- Closes a pluggable optical module opposite its heat sink, and forms the side walls.
- Datum: x from the cage shoulder inward, z from the heat-sink face. Body 18.35 wide, top at z 8.5.
- Mating half (the cover): floor at z 1.2; nose posts end at z 6.8, x -14.6 to -3.8, and springs need the same height on to x 5.4. Behind that a rim stands to z 6.25 within y ±6.73, and within ±8.26 from x 22.2 to 40.3. M1.6 x 5 screws, heads 2.4 x 0.5, go down at (-5.9, ±6.6) and come up at (42.05, ±7.3), where the heads seat at z 0.6.
- The fibre port's receptacle reaches z 7.05 within y ±7.15, back to x -8.1 ±0.25.
- Circuit board: back at z 6.25, 11.0 wide from x 39.2 to 43.9 and 16.4 beyond. Its lanes need 0.5 of air under the rear cross wall, save within y ±0.6.
- Latch arms, 0.4 thick, z 1.3 to 6.3 (up to 6.7 ahead of x -10.3): outer faces at y ±9.0, stepping to ±8.2 between x 11.6 and 14.6. Legs at x 15.0 to 16.7 rise to z 7.2. Arms slide 1.8 outward, then must stop (30 N); at rest their pull tab bears on this part's front, at x -14.8.
- Cage flaps catch at x 18.6, 125 N; knobs there reach z 5.45.
- A gasket and a pad, both 1.5 thick, lie at z 6.25 and need a sixth of squeeze.
- One component needs 2.3 x 3.9 at (26.4, 3), up to z 7.7.
- Host connector allows a lip 13.6 x 0.7 to x 51.9.
- Label: 0.1 thick, flush.
- 200,000 a year.

The walls are thin and carry threads and latch loads, so this is a zinc die casting, nickel plated. It must drop straight down over the arms, and every inner pocket therefore opens downward and needs no slide.

The ceiling is at z 7.5, 1.25 above the gasket's seat, which gives the sixth of squeeze. A 0.2 deep pocket clears the tall component and leaves 0.7 under the label. Side walls are 0.9 thick at the roof behind the latch, and step inward beside the arms with 0.1 play.

Slots for the legs start at x 13.2, so they end the stroke after 1.8 mm. Their chamfered edges lead the legs in, and their outer sides keep the arms from spreading. The upper latch shoulders hang to z 5.55, 0.1 above the knobs. Rear bosses take 4.4 mm of screw thread. The lip uses the full 13.6 x 0.7 to guard the card edge.

The part in CadQuery (millimetres):

```python
"""Base. The label side, with the side walls and latch pockets."""

from math import radians, tan
import cadquery as cq

WIDTH, HEIGHT, TIP = 18.35, 8.5, 52.4
SIDE = WIDTH / 2
STOP_X = TIP - 4.2
LATCH_X = STOP_X - 29.6  # shoulders for the cage's flaps
RIDE_L, RIDE_D = 0.8, 0.4  # a lifted flap rides out over this slope
DRAFT, EDGE_R, PLAY = 1, 0.3, 0.1
NOSE_X, SEAM_X, WALL_END = -14.8, -9.6, 43.7
SEAM_Z, BAND_Z, NOSE_TOP = 1.2, 6.8, 8.6
SEAM_W, SEAM_D = 0.25, 0.15
LIP_W, LIP_T, LIP_END = 13.6, 0.7, STOP_X + 3.7  # SFF-8661: it passes under the nose of the host's connector
WALL = 0.9
THIN_WALL = 0.7
CEILING = 7.5
GROOVE_Y = 7.25
BAY_Y = 6.75
INNER_Y = SIDE - WALL
FRONT_END = 5.4
BULKHEAD_X = -3.6
BOSS_X, BOSS_Y, CROSS_END, LEDGE, LANE_GAP = 40.4, 5.6, 41.9, 0.6, 0.5  # rear bosses, cross wall, half the width of the board's stop, and the air over the lanes
SCREW_X, SCREW_Y, HEAD_D, HEAD_H = -5.9, 6.6, 2.4, 0.5
SCREW_D = 1.6
SCREW_HOLE = 1.8
TAP_DRILL = 1.25
TAP_DEPTH = 5
DRILL_DEPTH = 5.6
SCREWS = [(SCREW_X, SCREW_Y), (SCREW_X, -SCREW_Y)]
REAR_SCREWS = [((BOSS_X + WALL_END) / 2, y) for y in (7.3, -7.3)]  # through the cover, beside the heat sink
HEAD_SEAT = HEAD_H + PLAY
LABEL_TIP, LABEL_X, LABEL_END, LABEL_W, LABEL_R, LABEL_T = -7.2, -1.4, 41.1, 14, 1, 0.1
LABEL_CORNERS = [(LABEL_TIP, 0), (LABEL_X, -LABEL_W / 2), (LABEL_END, -LABEL_W / 2), (LABEL_END, LABEL_W / 2), (LABEL_X, LABEL_W / 2)]
STRIP = 0.4
STROKE = 1.8
ARM_Y = 9
ARM_TOP = 6.3
REBATE_Y = ARM_Y - STRIP - PLAY
ARM_END = 16.7
DIP_END = 14.6
DIP_Y = 8.2
DIP_ANGLE = 15
KNOB_Z, KNOB_W, KNOB_END = HEIGHT / 2, 2.4, 20.9
DIP_X = DIP_END - (ARM_Y - DIP_Y) / tan(radians(DIP_ANGLE))
LEG_X, LEG_TOP, LEG_LEAD = ARM_END - 1.7, 7.2, 0.4  # guide legs at the arms' ends
POCKET_Y, NOTCH_END = DIP_Y - STRIP - PLAY, KNOB_END + 0.3
PORT_Z = 3.6
GUIDE_H = 6.9
FLANGE_END = -8.1
PORT_SET = 0.25
GROOVE_END = FLANGE_END + PORT_SET
BOARD_BACK = HEIGHT - 2.25
BOARD_R = 0.5
SWITCH_X, SWITCH_Y, SWITCH_ROOM = 26.4, 3, (2.4, 4)  # the slow-start transistor, the tallest part on the board's back


def span(x0, x1, y0, y1, z0, z1):
    """A block between its faces."""
    return cq.Workplane(origin=(x0, y0, z0)).box(x1 - x0, y1 - y0, z1 - z0, centered=False)


def shoulders(inner, end):
    """The latch shoulders in plan."""
    return [(LATCH_X, inner), (end, inner), (end, SIDE), (LATCH_X + RIDE_L, SIDE), (LATCH_X, SIDE - RIDE_D)]


def level(z):
    return cq.Workplane("XY", origin=(0, 0, z))


rebate_top, bay_x = ARM_TOP + PLAY, NOTCH_END + WALL
nose = span(NOSE_X, SEAM_X, -SIDE, SIDE, BAND_Z, NOSE_TOP).edges("|X and >Z").fillet(EDGE_R)
roof = span(SEAM_X, WALL_END, -SIDE, SIDE, rebate_top, HEIGHT).edges("|X and >Z").fillet(EDGE_R)
# Narrow lip that guards the card edge
lip = span(CROSS_END, LIP_END, -LIP_W / 2, LIP_W / 2, HEIGHT - LIP_T, HEIGHT).edges("|Z and >X").fillet(EDGE_R)
base = nose.union(roof).union(lip)

# Line round the nose
base = base.cut(
    span(SEAM_X, SEAM_X + SEAM_W, -SIDE, SIDE, rebate_top, HEIGHT)
    .cut(span(SEAM_X, SEAM_X + SEAM_W, -SIDE + SEAM_D, SIDE - SEAM_D, rebate_top, HEIGHT - SEAM_D))
)

# Rooms for the cover's front walls, the receptacle, the board and the card
for x0, x1, y, z in ((NOSE_X, FRONT_END, REBATE_Y, BAND_Z), (NOSE_X, GROOVE_END, GROOVE_Y, PORT_Z + GUIDE_H / 2 + PLAY),
                     (BULKHEAD_X + PLAY, bay_x, BAY_Y, CEILING), (bay_x, BOSS_X, INNER_Y, CEILING),
                     (BOSS_X, CROSS_END, BOSS_Y, BOARD_BACK + LANE_GAP), (CROSS_END, WALL_END, BOSS_Y, HEIGHT - LIP_T)):
    base = base.cut(span(x0, x1, -y, y, z - HEIGHT, z))

# Pocket over the transistor
base = base.cut(
    level(CEILING).center(SWITCH_X, SWITCH_Y).rect(*SWITCH_ROOM)
    .extrude(HEIGHT - LABEL_T - THIN_WALL - CEILING, taper=3 * DRAFT)
)

# Side walls, with a rebate and a pocket for each arm, and the rear bosses
ramp_x, ramp_end = DIP_X - STROKE - PLAY, DIP_END - STROKE - PLAY
wall_plan = [(FRONT_END, BAY_Y), (bay_x, BAY_Y), (bay_x, INNER_Y), (BOSS_X, INNER_Y), (BOSS_X, BOSS_Y),
             (WALL_END - BOARD_R, BOSS_Y), (WALL_END, BOSS_Y + BOARD_R), (WALL_END, SIDE), (NOTCH_END, SIDE),
             (NOTCH_END, POCKET_Y), (ramp_end, POCKET_Y), (ramp_x, REBATE_Y), (FRONT_END, REBATE_Y)]
wall_h = rebate_top - SEAM_Z
walls = (
    level(SEAM_Z).polyline(wall_plan).close()
    .offset2D(-wall_h * tan(radians(DRAFT)), "intersection")
    .workplane(offset=wall_h).polyline(wall_plan).close()
    .loft()
)
base = base.union(walls).union(walls.mirror("XZ"))

# Upper latch shoulders
latch = (
    level(rebate_top).polyline(shoulders(POCKET_Y - PLAY, NOTCH_END + PLAY)).close()
    .extrude(KNOB_Z + KNOB_W / 2 + PLAY - rebate_top)
)
base = base.union(latch).union(latch.mirror("XZ"))

# Guides for the slider's legs: they lead the arms in, keep them there, and end the stroke
guide = (
    cq.Workplane("YZ", origin=(LEG_X - STROKE, 0, 0))
    .polyline([(POCKET_Y, rebate_top), (DIP_Y + PLAY + LEG_LEAD, rebate_top), (DIP_Y + PLAY, rebate_top + LEG_LEAD),
               (DIP_Y + PLAY, LEG_TOP + PLAY), (POCKET_Y, LEG_TOP + PLAY)])
    .close()
    .extrude(ARM_END + 3 * PLAY - LEG_X + STROKE)
)
base = base.cut(guide).cut(guide.mirror("XZ"))

# Stop 0.15 over the board's back, between the lanes
base = base.union(span(BOSS_X, CROSS_END, -LEDGE, LEDGE, rebate_top, rebate_top + LANE_GAP))

# Label recess, screw seats at the front, M1.6 threads at the rear
base = base.cut(
    level(HEIGHT).polyline(LABEL_CORNERS).close().offset2D(PLAY, "intersection")
    .extrude(-LABEL_T)
    .edges("|Z").fillet(LABEL_R + PLAY)
)
base = (
    base.copyWorkplane(level(HEIGHT))
    .pushPoints(SCREWS).cboreHole(SCREW_HOLE, HEAD_D + 2 * PLAY, HEAD_SEAT)
)
for diameter, depth in ((TAP_DRILL, DRILL_DEPTH), (SCREW_D, TAP_DEPTH)):
    base = base.cut(level(SEAM_Z).pushPoints(REAR_SCREWS).circle(diameter / 2).extrude(depth))

result = base
```
